The turning door of a delivery robot, about 1 kg and mostly to one side of its axis, hangs from a hub on two 6001 bearings (12 × 28 × 8 mm), stacked from z = 0 to 16 on a fixed spindle whose washer, 17 mm across, and screw head reach up to z = 22.3. On top of the hub, at z = 23.4, lie a 3 mm plate with a 28.1 mm centring hole and the door's 3.5 mm roof with a 28.2 mm hole, held by three M4 screws from above at radius 21. When someone forces the locked door, up to 660 N press sideways on the bearings; a lock stands beside the hub from radius 36 outward, and 2,000 hubs are made a year.

Every working face is round and must share one axis, so the hub is turned, from 6061-T6 bar, which cuts fast and takes threads well.

The bearing seat is 27.98 mm across and 16 mm deep. It presses lightly on both outer rings. A shoulder above them carries the door's weight, and the 23 mm bore beyond it clears the spindle's washer and screw. The barrel is 35 mm across, which leaves 3.5 mm of wall round the bearings.

At the top a flange, 50 mm across and 7 mm thick, takes the three M4 threads outside the barrel, and still stays 11 mm from the lock. A 28 mm pilot stands 4.6 mm above it. It passes right through the plate and 1.6 mm into the roof, so it centres both and ends below the roof's top. Barrel and seat are cut in one chucking, flange and pilot in a second.

The model, in CadQuery:

```python
"""Door hub. Seat for two 6001 bearings; the door's weight rests on them by the shoulder. Its pilot centres the plate and the door's roof."""

import math
import cadquery as cq


def sin(angle):
    return math.sin(math.radians(angle))


def cos(angle):
    return math.cos(math.radians(angle))


def around(r, *bearings):
    """Points at a radius and at bearings."""
    return [(r * sin(a), -r * cos(a)) for a in bearings]


DOOR_TOP = 905
DOOR_WALL = 3.5
PLATE = 3.04
LEAD_IN = 0.5  # chamfers on turned ends
TOP_Z = 869
TOP_TOP = TOP_Z + PLATE
DOOR_BEARING, DOOR_SEAT = (12, 28, 8), 27.98  # 6001, in an N7 seat
SPINDLE_COLLAR_H = 3
HUB_Z, CARRIER_Z = TOP_TOP + SPINDLE_COLLAR_H, DOOR_TOP - DOOR_WALL - PLATE
HUB_D, HUB_FLANGE_D, HUB_FLANGE_T, HUB_BORE, HUB_H = 35, 50, 7, 23, CARRIER_Z - HUB_Z
HUB_PILOT = (28, 4.6)
HUB_BOLTS = around(21, 60, 180, 300)

result = (
    cq.Workplane("XY")
    .circle(HUB_D / 2)
    .extrude(HUB_H)
    .faces(">Z")
    .workplane()
    .circle(HUB_FLANGE_D / 2)
    .extrude(-HUB_FLANGE_T)
    .faces(">Z")
    .workplane()
    .circle(HUB_PILOT[0] / 2)
    .extrude(HUB_PILOT[1])
    .faces(">Z")
    .edges()
    .chamfer(LEAD_IN)
    .faces(">Z")
    .workplane()
    .hole(HUB_BORE)
    .faces("<Z")
    .workplane()
    .hole(DOOR_SEAT, 2 * DOOR_BEARING[2])
    .faces("<Z")
    .edges()
    .chamfer(LEAD_IN)
    .copyWorkplane(cq.Workplane("XY", origin=(0, 0, HUB_H)))
    .pushPoints(HUB_BOLTS)
    .hole(4, HUB_FLANGE_T)
)
```
